Housing of a hollow-shaft encoder, 20,000 a year. Heights are from its front face; angles are about the axis.

- Two bearings, 10 x 19 x 5 mm, bonded, with a 2 mm spacer between; a 1 mm snap ring for a 19 mm bore in front.
- Front: a spring ring, 23 mm inside and 38 mm outside, on M2.5 screws at radius 14 mm, 32° and 212°. Two wings, at 122° and 302°, hold the ring to the motor. It must flex between screws and wings.
- Glass disc, 29 mm across, at 17.1 to 18.1 mm. A 5 mm LED, 3.7 mm high, shines through it at radius 13 mm, 0°.
- Circuit board at 20.48 mm, square to the bearings: M2 screws at 55°, 150° and 305°, 2 mm pins at 90° and 270°, all at radius 17.1 mm.
- Cover, 44 mm outside, from 5.5 mm up; radial M2 screws at 10.5 mm, 90° and 270°.
- A 5 mm lead leaves toward 180° at 23.5 mm, 2 mm off the axis toward 270°. Two M2 screws 9.6 mm apart clamp it 21 mm out.

Many small features on one axis make this a die casting, in A380, with only the fits machined.

The bearing seat, 19.02 mm across, runs from 2.1 to 14.1 mm and ends at a lip with a 16.5 mm bore. The snap ring's groove and the front pads are cut in the same chucking, so all are true to one another. Two pads, 5 mm wide, and the boss round the bore stand 0.6 mm proud. The spring ring touches only the pads and is free between them.

Five pillars rise outside the disc and clear it by about 0.4 mm. Their tops are faced together at 20.48 mm, which sets the board square to the axis. The two at 90° and 270° hold the pins, and lower down take the cover's screws, so no further bosses are needed.

The LED sits in a pocket 2.3 mm deep, which keeps its lens 0.6 mm below the disc. The lead lies in a 4.6 mm groove across a saddle, where the clamp can squeeze it.

The model, in FreeCAD:

```python
"""Encoder base."""

import math

import FreeCAD as App
import Part
from FreeCAD import Vector

CAP_L = 11
SHEET, STATOR_SHEETS = 0.5, 108
STACK = SHEET * STATOR_SHEETS
STACK_END = CAP_L + STACK
BODY_L = STACK_END + CAP_L
GLUE_PLAY = 0.02
OUTER_DRAFT = 1
INNER_DRAFT = 3
CAST_R = 0.8
ROUND_STOCK = 0.4
LEAD_IN = 0.3
WING_ANGLE = 122
WING_ANGLES = (WING_ANGLE, WING_ANGLE + 180)
PLATE_OFFSET = 5.5
RING_SCREW_R = 14
RING_SCREW_ANGLES = [a - 90 for a in WING_ANGLES]  # a quarter of the ring is free between each screw and each wing
PAD_W, PAD_H, PAD_BOSS_D = 5, 0.6, 22  # two pads hold the ring off the neck
BASE_AT = BODY_L + PLATE_OFFSET
NECK_D, NECK_L = 35, 5.5
BASE_FLANGE, BASE_FLOOR, SKIRT, SKIRT_PLAY = 1.5, 6, 1, 0.15  # the flange lies in a rebate of the cover
COVER_D = 44
BOSS_OUT, BOSS_W, BOSS_R = 26.5, 26, 5
RIM_D, RIM_BORE, RIM_TOP = 40.7, 35.6, 13  # the base's wall inside the cover
COVER_SCREW_Z = 5
COVER_SCREW_ANGLES = (90, 270)
HUB_BEARING = (10, 19, 5, 12.9)  # 6800
HUB_SEAT_D = HUB_BEARING[1] + GLUE_PLAY
CLIP_AT = 1
CLIP_GROOVE_D = 19.6
CLIP_GROOVE_W = 1.1
SPACER_L = 2
LIP_BORE = 16.5
LIP_T = 1
SEAT_FROM = CLIP_AT + CLIP_GROOVE_W
SEAT_TO = SEAT_FROM + 2 * HUB_BEARING[2] + SPACER_L
TOWER_D, TOWER_TOP = 23.6, SEAT_TO + LIP_T
CARRIER_AT = BASE_AT + SEAT_TO
CARRIER_SEAT = 2.9
DISC_T = 1
TRACK_R = 13
MASK_GAP = 0.08
DISC_BOND = 0.1
DISC_AT = CARRIER_AT + CARRIER_SEAT + DISC_BOND
LED_D = 5
LED_SUNK = 2.3
DETECTOR_H = 2
DETECTOR_LIFT = 0.3  # the detector stands off the board on its pins, so that a shim sets the mask's gap
PILLAR_R, PILLAR_ANGLES, PILLAR_D, PILLAR_THREAD = 17.1, (55, 150, 305), 4.2, 5
PILLAR_DRAFT = 1.5
DOWEL_D = 2
DOWEL_DEPTH = 4.5
BOARD_AT = DISC_AT + DISC_T + MASK_GAP + DETECTOR_H + DETECTOR_LIFT
PILLAR_TOP = BOARD_AT - BASE_AT
ENTRY_Y = -2
ENTRY_Z = 18
SADDLE_X, SADDLE_GROOVE, SADDLE_SQUEEZE = -21, 4.6, 0.8  # the clamp squeezes the 5 mm lead to 4.6 x 4.2
CLAMP_W = 4.8
CLAMP_PITCH = 9.6
PALE_D = 5
DOWN = Vector(0, 0, -1)


def polar(radius, angle):
    return radius * math.cos(math.radians(angle)), radius * math.sin(math.radians(angle))


def lean(depth, draft):
    return depth * math.tan(math.radians(draft))


def line(start, end):
    return Part.LineSegment(start, end).toShape()


def arc(start, middle, end):
    return Part.Arc(start, middle, end).toShape()


def revolved(corners):
    """Half a section (r, z, and a radius if the corner is round), revolved about z."""
    points = [Vector(c[0], 0, c[1]) for c in corners]
    bends = []
    for i, corner in enumerate(corners):
        point = points[i]
        if len(corner) == 2:
            bends.append((point,))
            continue
        radius = corner[2]
        back = (points[i - 1] - point).normalize()
        ahead = (points[(i + 1) % len(points)] - point).normalize()
        half = back.getAngle(ahead) / 2
        reach = radius / math.tan(half)
        middle = point + (back + ahead).normalize() * (radius / math.sin(half) - radius)
        bends.append((point + back * reach, middle, point + ahead * reach))
    edges = []
    for i, bend in enumerate(bends):
        edges.append(line(bends[i - 1][-1], bend[0]))
        if len(bend) == 3:
            edges.append(arc(*bend))
    return Part.Face(Part.Wire(edges)).revolve(Vector(0, 0, 0), Vector(0, 0, 1), 360)


SADDLE_TOP = NECK_L + ENTRY_Z - SADDLE_GROOVE / 2 + PALE_D - SADDLE_SQUEEZE
CLAMP_HOLES = [(SADDLE_X, ENTRY_Y + side * CLAMP_PITCH / 2) for side in (1, -1)]


def cover_outline(inset, z):
    """The round cover with its cable boss toward -x."""
    radius, end, side = COVER_D / 2 - inset, inset - BOSS_OUT, BOSS_W / 2 - inset
    hollow, corner = BOSS_R - 1 + inset, BOSS_R - inset
    cy = side + hollow
    cx = -math.sqrt((radius + hollow) ** 2 - cy ** 2)
    centre = Vector(cx, cy, z)
    on_circle = Vector(cx * radius / (radius + hollow), cy * radius / (radius + hollow), z)
    on_side = Vector(cx, side, z)
    in_hollow = centre + ((on_circle - centre) + (on_side - centre)).normalize() * hollow
    bulge = corner * (1 - math.sqrt(0.5))
    upper = [on_circle, in_hollow, on_side,
             Vector(end + corner, side, z), Vector(end + bulge, side - bulge, z), Vector(end, side - corner, z)]
    lower = [Vector(p.x, -p.y, z) for p in upper]
    return Part.Wire([
        arc(lower[0], Vector(radius, 0, z), upper[0]),
        arc(upper[0], upper[1], upper[2]),
        line(upper[2], upper[3]),
        arc(upper[3], upper[4], upper[5]),
        line(upper[5], lower[5]),
        arc(lower[5], lower[4], lower[3]),
        line(lower[3], lower[2]),
        arc(lower[2], lower[1], lower[0]),
    ])


def slot(pitch, radius, centre, angle):
    """A slot with two round ends, whose centres are a pitch apart."""
    along = Vector(*polar(1, angle), 0)
    across = Vector(-along.y, along.x, 0)
    a, b = centre + along * (pitch / 2), centre - along * (pitch / 2)
    along, across = along * radius, across * radius
    return Part.Wire([
        arc(a - across, a + along, a + across),
        line(a + across, b + across),
        arc(b + across, b - along, b - across),
        line(b - across, a - across),
    ])


def open_slot(width, length, draft):
    """An upright slot with a round end about the origin, which widens toward its mouth at z = length."""
    drop, half = polar(width / 2, 90 - draft)
    mouth = width / 2 / math.cos(math.radians(draft)) + lean(length, draft)
    left, right = Vector(0, -half, -drop), Vector(0, half, -drop)
    top_left, top_right = Vector(0, -mouth, length), Vector(0, mouth, length)
    return Part.Face(Part.Wire([
        arc(left, Vector(0, 0, -width / 2), right),
        line(right, top_right),
        line(top_right, top_left),
        line(top_left, left),
    ]))


def encoder_base_casting():
    neck, rim, wall, tower, core = NECK_D / 2, RIM_D / 2, RIM_BORE / 2, TOWER_D / 2, HUB_BEARING[1] / 2 - ROUND_STOCK + 0.1
    floor, foot, web, inset = BASE_FLOOR, NECK_L + 0.2, SEAT_TO - ROUND_STOCK, SKIRT + SKIRT_PLAY
    pillar, saddle = PILLAR_TOP + ROUND_STOCK - foot, SADDLE_TOP - foot

    flange = Part.makeLoft([cover_outline(inset, NECK_L),
                            cover_outline(inset + lean(BASE_FLANGE, OUTER_DRAFT), NECK_L + BASE_FLANGE)], True, True)
    body = revolved([(0, PAD_H), (neck - lean(NECK_L, 2), PAD_H), (neck, NECK_L), (rim, NECK_L), (rim - lean(RIM_TOP - NECK_L, OUTER_DRAFT), RIM_TOP),
                     (wall + lean(RIM_TOP - floor, INNER_DRAFT), RIM_TOP), (wall, floor + 1.5, CAST_R), (wall - 2.5, floor, CAST_R), (tower + lean(TOWER_TOP - floor, INNER_DRAFT), floor, CAST_R),
                     (tower, TOWER_TOP), (0, TOWER_TOP)])

    pad = PAD_H + ROUND_STOCK
    pad_lean = lean(pad, INNER_DRAFT)
    pad_boss = Part.makeCone(PAD_BOSS_D / 2 - pad_lean, PAD_BOSS_D / 2, pad, Vector(0, 0, -ROUND_STOCK))
    pads = Part.makeLoft([slot(2 * RING_SCREW_R, PAD_W / 2 - pad_lean, Vector(0, 0, -ROUND_STOCK), RING_SCREW_ANGLES[0]),
                          slot(2 * RING_SCREW_R, PAD_W / 2, Vector(0, 0, PAD_H), RING_SCREW_ANGLES[0])], True, True)

    posts = [Part.makeCone(PILLAR_D / 2 + lean(pillar, PILLAR_DRAFT), PILLAR_D / 2, pillar, Vector(*polar(PILLAR_R, a), foot))
             for a in PILLAR_ANGLES + COVER_SCREW_ANGLES]
    led_seat = Part.makeCone(LED_D / 2 + 1.65, LED_D / 2 + 1.2, TOWER_TOP - foot, Vector(TRACK_R, 0, foot))
    # ties the LED's seat to the rim
    tie = Part.makeCone(PILLAR_D / 2 + lean(RIM_TOP - foot, INNER_DRAFT), PILLAR_D / 2, RIM_TOP - foot, Vector(PILLAR_R, 0, foot))
    # the lead's saddle
    lead_saddle = Part.makeLoft([slot(CLAMP_PITCH, PILLAR_D / 2 + lean(saddle, PILLAR_DRAFT), Vector(SADDLE_X, ENTRY_Y, foot), 90),
                                 slot(CLAMP_PITCH, PILLAR_D / 2, Vector(SADDLE_X, ENTRY_Y, SADDLE_TOP), 90)], True, True)
    solid = body.multiFuse([flange, pad_boss, pads, led_seat, tie, lead_saddle] + posts).removeSplitter()

    hollow = revolved([(0, -ROUND_STOCK), (core, -ROUND_STOCK), (core - lean(web, 1.6), web, CAST_R), (0, web)])
    led = Part.makeCone(LED_D / 2 + 0.03, LED_D / 2 + 0.15, LED_SUNK, Vector(TRACK_R, 0, TOWER_TOP - LED_SUNK))
    groove = open_slot(SADDLE_GROOVE, PALE_D, INNER_DRAFT)
    groove = groove.translated(Vector(SADDLE_X - CLAMP_W / 2, ENTRY_Y, NECK_L + ENTRY_Z)).extrude(Vector(CLAMP_W, 0, 0))
    return solid.cut(hollow).cut(led).cut(groove)


casting, r, groove = encoder_base_casting(), HUB_SEAT_D / 2, CLIP_GROOVE_D / 2
part = casting.cut(revolved([(0, -1), (NECK_D, -1), (NECK_D, 0), (r + LEAD_IN, 0), (r, LEAD_IN), (r, CLIP_AT), (groove, CLIP_AT), (groove, SEAT_FROM), (r, SEAT_FROM), (r, SEAT_TO),
                             (LIP_BORE / 2, SEAT_TO), (LIP_BORE / 2, TOWER_TOP), (0, TOWER_TOP)]))
for a in RING_SCREW_ANGLES:
    part = part.cut(Part.makeCylinder(2.5 / 2, BASE_FLOOR + 2, Vector(*polar(RING_SCREW_R, a), 0)))  # M2.5
for a in PILLAR_ANGLES + COVER_SCREW_ANGLES:  # faced: they hold the board square to the axis
    part = part.cut(Part.makeCylinder(PILLAR_D / 2 + 0.5, 1, Vector(*polar(PILLAR_R, a), PILLAR_TOP)))
for top in [Vector(*polar(PILLAR_R, a), PILLAR_TOP) for a in PILLAR_ANGLES] + [Vector(x, y, SADDLE_TOP) for x, y in CLAMP_HOLES]:
    part = part.cut(Part.makeCylinder(2 / 2, PILLAR_THREAD, top, DOWN))  # M2
    part = part.cut(Part.makeCylinder(1.6 / 2, PILLAR_THREAD + 1.5, top, DOWN))
for a in COVER_SCREW_ANGLES:
    top = Vector(*polar(PILLAR_R, a), PILLAR_TOP)
    part = part.cut(Part.makeCylinder(DOWEL_D / 2, DOWEL_DEPTH, top, DOWN))
    part = part.cut(Part.makeCone(DOWEL_D / 2 + LEAD_IN, DOWEL_D / 2, LEAD_IN, top, DOWN))
    part = part.cut(Part.makeCylinder(DOWEL_D / 2 - 0.1, DOWEL_DEPTH + 0.7, top, DOWN))
for a in COVER_SCREW_ANGLES:
    part = part.cut(Part.makeCylinder(2 / 2, RIM_D / 2 - PILLAR_R + PILLAR_D,
                                      Vector(*polar(RIM_D / 2, a), NECK_L + COVER_SCREW_Z), Vector(*polar(-1, a), 0)))  # M2

result = part.removeSplitter()
Part.show(result)
```
